A small camera looks straight ahead from under the overhanging roof of a delivery vehicle and needs a holder. It has a body 16 mm across and 16 mm long behind a 20 mm head, weighs 12 g, and its lead leaves at the back. Taking the camera's axis and the back of its head as datum, a flat aluminium ceiling lies 21 mm above, and the vehicle's skin, with a 16 mm hole for the lead, about 23 mm behind. The skin leans: 17 mm below the axis it is about 3 mm nearer. The holder stays in view from the street, in rain and sun; 200 a year.

With 12 g to carry, strength is no question; the bond to the ceiling and the look are. A solid block of printed PA12, painted, needs no tool at this volume.

It hangs from the ceiling and is 68 mm wide at the top, tapering to 34 mm below the camera. With a depth of 19 mm the top gives about 1,290 mm² for adhesive. It ends 0.1 mm short of the sheet, the thickness of the glue film.

A 16.2 mm bore runs right through, so the camera slides in from the front until its head covers the edge. A print can come out 0.3 mm small and paint narrows it further, so the bore is reamed to 16.2 mm after painting. The fit is loose; a film of adhesive under the head holds the camera and keeps it from turning. The block is 3 mm deeper than the camera's body, which shields the root of the lead, and still leaves about 4 mm to the skin for the lead to enter its hole. At the block's lower edge the leaning skin leaves only about 1 mm, so the block must not be glued on further back.

The lower corners have a 15 mm radius and the front edges are rounded by 4 mm.

CAD program (build123d, mm):

```python
"""Brow mount.

The origin is on the camera's axis at the back of its head; y points up and z forward.
EAVES (the top of the 3 mm ceiling) and BROW_CAMERA are places on the vehicle, where z points up.
"""

import math
from build123d import *

EAVES = 1500
ADD = Mode.ADD
CUT = Mode.SUBTRACT
BROW_CAMERA = (0, -456, 1476)
BUTTON_HOLE = 16.2


def sin(degrees):
    return math.sin(math.radians(degrees))


def tan(degrees):
    return math.tan(math.radians(degrees))


def outline(*corners):
    """A face inside the corners (x, y) or (x, y, radius)."""
    points, edges, turns = [Vector(c[0], c[1]) for c in corners], [], []
    for k, corner in enumerate(corners):
        here = points[k]
        back, on = (points[k - 1] - here).normalized(), (points[(k + 1) % len(points)] - here).normalized()
        radius, half = (*corner, 0)[2], back.get_angle(on) / 2
        turns.append((here + back * radius / tan(half), here + (back + on).normalized() * (radius / sin(half) - radius), here + on * radius / tan(half)) if radius else (here,))
    for before, turn in zip(turns[-1:] + turns, turns):
        if (turn[0] - before[-1]).length > 1e-6:
            edges.append(Edge.make_line(before[-1], turn[0]))
        if len(turn) == 3:
            edges.append(Edge.make_three_point_arc(*turn))
    return Face(Wire(edges))


def symmetric(*corners):
    """A face from its corners on the +x side, in rising order."""
    return outline(*corners, *[(-c[0], *c[1:]) for c in reversed(corners) if c[0]])


def disc(d, x=0, y=0):
    return Pos(x, y) * Face(Wire.make_circle(d / 2))


def pad(face, start, end, plane=Plane.XY, mode=ADD):
    """Extrudes a sketch on a plane between two heights."""
    extrude(plane.offset(start) * face, amount=end - start, dir=plane.z_dir, mode=mode)


def boss(d, start, end, at=((0, 0),), plane=Plane.XY, mode=ADD):
    """Round bosses at points of a plane."""
    extrude([plane.offset(start) * disc(d, *p) for p in at], amount=end - start, dir=plane.z_dir, mode=mode)


def bore(d, start, end, at=((0, 0),), plane=Plane.XY):
    boss(d, start, end, at, plane, CUT)


drop = EAVES - 3 - BROW_CAMERA[2] - 0.1
with BuildPart() as part:
    pad(symmetric((17, -17, 15), (34, drop)), -19, 0)
    fillet(part.faces().sort_by(Axis.Z)[-1].edges().sort_by(Axis.Y)[:-1], 4)
    bore(BUTTON_HOLE, -22, 1)

result = part.part
```
